- Upper half of a clamp that holds a sealed electronics can under a vehicle's deck. Two share a can of about 2.6 kg.
- Datum: the can's axis, 70 mm below the deck's underside.
- The can is 130 across, hard-anodised, with a groove 128 across and 15.6 wide at each clamp. The can must not slide along its axis, even after years.
- From above, two countersunk M6 screws come through the deck 55 mm to each side and reach 13 mm below it.
- From below, a strap closes the clamp. Its two M5 screws stand 76 mm to each side and reach 15 mm above the axis.
- Motor housings lie alongside; nothing may reach further than 92 mm from the axis sideways.
- Wet, fresh or salt. The can is taken out downward for service. 100 a year.

The groove does the holding. The saddle is routed from 15 mm HDPE sheet, so it drops into the 15.6 mm groove with 0.3 mm on each side. If the plastic creeps and the clamp slackens, the groove's walls still stop the can.

HDPE doesn't corrode and won't scratch the can's anodised skin. The load is small: 26 N shared by two.

Its 128 mm bore matches the groove's floor. The flat underside stops 0.5 mm above the can's axis, so the strap can draw up before the halves meet. Over the can 6 mm of plastic is left.

At 84 mm to each side it clears the motors by 8 mm and leaves 20 mm of width round the M5 holes. Soft plastic needs long threads: M5 runs 16 mm deep and M6 14.5. Above the ears the sides slope in to 68 mm at the deck.

CAD program (CadQuery, mm):

```python
"""Can saddle, drawn lying down: the origin is on the can's axis, y points up to the deck and z runs along the can."""

import math
import cadquery as cq

PITCH = {2: 0.4, 3: 0.5, 4: 0.7, 5: 0.8, 6: 1}

DECK_Z = 220
SPLIT = 0.5
CAN_D = 130
CAN_Z = 150
SADDLE_T = 15
SADDLE_HALF = 84
SADDLE_BOLT = 76
SADDLE_FOOT = 55
SADDLE_H, SADDLE_BORE = DECK_Z - CAN_Z, CAN_D - 2
SADDLE_SHOULDER = 30
SADDLE_SIDE = [(SADDLE_HALF, SPLIT), (SADDLE_HALF, SADDLE_SHOULDER), (68, SADDLE_H)]
SADDLE_OUTLINE = SADDLE_SIDE + [(-x, y) for x, y in SADDLE_SIDE[::-1]]


def point_of(d):
    """Length of a 118 degree drill point."""
    return d / 2 / math.tan(math.radians(59))


def pilot_depth(m, depth):
    return depth + 2 * PITCH[m]


def tapped(m, depth):
    """A blind tapped hole under y = 0, with its pilot."""
    core, end = m - PITCH[m], pilot_depth(m, depth)
    return (
        cq.Workplane("XY")
        .polyline([
            (0, 1), (m / 2, 1), (m / 2, -depth), (core / 2, -depth),
            (core / 2, -end), (0, -end - point_of(core)),
        ])
        .close()
        .revolve(360, (0, 0), (0, 1))
    )


CLAMP_THREAD, FOOT_THREAD = 16, 14.5

saddle = (
    cq.Workplane("XY")
    .polyline(SADDLE_OUTLINE)
    .close()
    .extrude(SADDLE_T)
    .edges("|Z")
    .filter(lambda e: abs(e.Center().y - SADDLE_SHOULDER) < 0.1)
    .fillet(10)
    .cut(cq.Workplane("XY").circle(SADDLE_BORE / 2).extrude(SADDLE_T))
)

clamp_tap = tapped(5, CLAMP_THREAD).rotate((0, 0, 0), (0, 0, 1), 180)
foot_tap = tapped(6, FOOT_THREAD)
for i in (-1, 1):
    saddle = saddle.cut(clamp_tap.translate((i * SADDLE_BOLT, SPLIT, SADDLE_T / 2)))
    saddle = saddle.cut(foot_tap.translate((i * SADDLE_FOOT, SADDLE_H, SADDLE_T / 2)))

result = saddle
```
